This body carries the working parts of a hand-held coil tattoo machine and returns about 25 µWb of flux between its two magnet cores. Measure x from the rear core's axis, y up from the face that the coils stand on and z from the plane of the core axes: the coils, 20.8 mm across, stand at x = 0 and 22.5 on M4 screws from below; a leaf spring is clamped at y = 39.5 by an M4 screw at x = -18.5, with a 2 mm hole for a cord tip behind it; two terminals with M4 screws along z pass through at (27.7, 55.6) and (-16.2, 6.6), their insulators seating at z = 10.5 with 5.5 mm spigots. An 8 mm tube stem stands along y at x = 38, gripped by a loose ring, 15 mm across and 6.5 mm tall, centred at y = -6.25, which an M4 key pulls towards +x with 750 N; 30,000 are needed a year.

The part has to be a magnet yoke and a bracket at once, so I make it from one piece of 2.5 mm DC01 steel sheet. A progressive die pierces, blanks and bends it, which 30,000 a year pays for, and nickel protects it. The base under the coils is at least 12.5 mm wide, so 25 µWb makes at most 0.8 T, well short of saturation.

A side plate with a window joins base, spring shelf and terminals and leaves the other side open for the coils. The strip's end folds into a U, 7.5 mm inside, which gives the ring 1 mm of play. Its two 8.2 mm holes allow for the error of the bends between them. The key passes a 4.5 mm hole in the end wall, the most stressed place at about 170 MPa.

Inside bends are 1.25 mm. Terminal holes are 5.7 mm, and the spring screw's M4 thread is cut straight into the shelf.

The model, in CadQuery:

```python
"""Frame. x and z are as in the brief; y is from the underside of the base, 2.5 below the face that the coils stand on."""

import math

import cadquery as cq

M4 = 4
M4_CLEAR = 4.5
SHEET = 2.5  # edges left square for the tumbler to round
BEND_R = 1.25  # the tightest bend that the sheet takes
BEND_OUT = BEND_R + SHEET
SIDE, STRIP_W = 13, 12.5  # outer face of the side plate; width of the vise strip
BASE_REAR, BASE_FRONT, BASE_CORNER = -10.5, 20, 6.5
SHELF_REAR, SHELF_FRONT, SHELF_TOP = -25.6, -12, 42
FOLD_X, FOLD_GAP, LEG_END, LEG_CORNER = 47, 7.5, 31.2, 5
KEY_Y = -FOLD_GAP / 2
COIL_X = (0, 22.5)
TUBE_X, TUBE_BORE = 38, 8.2  # for the standard 8 mm tube stem
SHELF_SCREW_X, CORD_X, CORD_HOLE = -18.5, -23.2, 2  # for the tips of a standard clip cord
FRONT_POST, REAR_POST = (27.7, 58.1), (-16.2, 9.1)
PLATE = [  # corners of the side plate: x, y, radius
    (BASE_FRONT, BEND_OUT, 0), (11.1, 33.7, 47), (34.1, 57.1, 5.4), (29.6, 64.1, 5.4), (19.7, 61.7, 22), (13.8, 56.7, 0.8),
    (22.6, 56.8, 2.4), (10.4, 38.3, 60), (1.8, 28.1, 9), (-8.5, 28.1, 8), (SHELF_FRONT, SHELF_TOP - BEND_OUT, 0),
    (SHELF_REAR, SHELF_TOP - BEND_OUT, 0), (SHELF_REAR, 34.2, 6), (-12.9, 24.2, 40), (-5.1, 14.8, 2.8), (-7.8, 10.8, 2.8),
    (-17.9, 16, 5.1), (-23.4, 9.9, 5.1), (-18.3, 2.8, 5.1), (BASE_REAR, 6.2, 1.25), (BASE_REAR, BEND_OUT, 0)]
WINDOW = [(-2.9, 6.9, 1.8), (11.4, 6.9, 1.8), (11.6, 20.3, 60), (13.4, 34.8, 1.7), (0.7, 20.1, 35)]
POST_HOLE = 5.7


def border(line, corners):
    """A closed line through corners given as x, y and, if rounded, radius."""
    points = [cq.Vector(*c[:2]) for c in corners]
    for i, corner in enumerate(points):
        radius = sum(corners[i][2:])
        start = corner
        if radius:
            back = (points[i - 1] - corner).normalized()
            ahead = (points[(i + 1) % len(points)] - corner).normalized()
            half = back.getAngle(ahead) / 2
            start = corner + back * (radius / math.tan(half))
            middle = corner + (back + ahead).normalized() * (radius / math.sin(half) - radius)
            end = corner + ahead * (radius / math.tan(half))
        line = line.lineTo(start.x, start.y) if i else line.moveTo(start.x, start.y)
        if radius:
            line = line.threePointArc((middle.x, middle.y), (end.x, end.y))
    return line.close()


edge, tangent, leg = STRIP_W / 2, SIDE - BEND_OUT, -FOLD_GAP - SHEET

# side plate
plate = border(cq.Workplane("XY", origin=(0, 0, SIDE)), PLATE)
frame = border(plate, WINDOW).pushPoints([FRONT_POST, REAR_POST]).circle(POST_HOLE / 2).extrude(-SHEET)

# bends to base and shelf
for rear, front, y, side in ((BASE_REAR, BASE_FRONT, BEND_OUT, -1), (SHELF_REAR, SHELF_FRONT, SHELF_TOP - BEND_OUT, 1)):
    bend = (
        cq.Sketch()
        .circle(BEND_OUT)
        .circle(BEND_R, mode="s")
        .push([(side * BEND_OUT / 2, BEND_OUT / 2)])
        .rect(BEND_OUT, BEND_OUT, mode="i")
    )
    frame = frame.union(cq.Workplane("YZ", origin=(rear, y, tangent)).placeSketch(bend).extrude(front - rear))

# base
base = (
    border(cq.Workplane("XZ"), [
        (BASE_REAR, tangent), (BASE_REAR, -edge, BASE_CORNER), (LEG_END, -edge), (LEG_END, edge),
        (BASE_FRONT, edge, BEND_R), (BASE_FRONT, tangent)])
    .pushPoints([(x, 0) for x in COIL_X])
    .circle(M4_CLEAR / 2)
    .extrude(-SHEET)
)

# spring shelf
shelf = (
    border(cq.Workplane("XZ", origin=(0, SHELF_TOP, 0)), [
        (SHELF_REAR, tangent), (SHELF_REAR, -edge, BEND_R), (SHELF_FRONT, -edge, BEND_R), (SHELF_FRONT, tangent)])
    .pushPoints([(SHELF_SCREW_X, 0)])
    .circle(M4 / 2)
    .pushPoints([(CORD_X, 0)])
    .circle(CORD_HOLE / 2)
    .extrude(SHEET)
)

# U-fold of the vise
fold = (
    border(cq.Workplane("XY"), [
        (LEG_END, leg), (FOLD_X + SHEET, leg, BEND_OUT), (FOLD_X + SHEET, SHEET, BEND_OUT), (LEG_END, SHEET),
        (LEG_END, 0), (FOLD_X, 0, BEND_R), (FOLD_X, -FOLD_GAP, BEND_R), (LEG_END, -FOLD_GAP)])
    .extrude(edge, both=True)
    .edges("|Y")
    .edges("<Y")
    .fillet(LEG_CORNER)
    .cut(cq.Workplane("XZ", origin=(TUBE_X, leg, 0)).circle(TUBE_BORE / 2).extrude(leg - SHEET))
    .cut(cq.Workplane("YZ", origin=(FOLD_X, KEY_Y, 0)).circle(M4_CLEAR / 2).extrude(SHEET))
)

result = frame.union(base).union(shelf).union(fold)
```
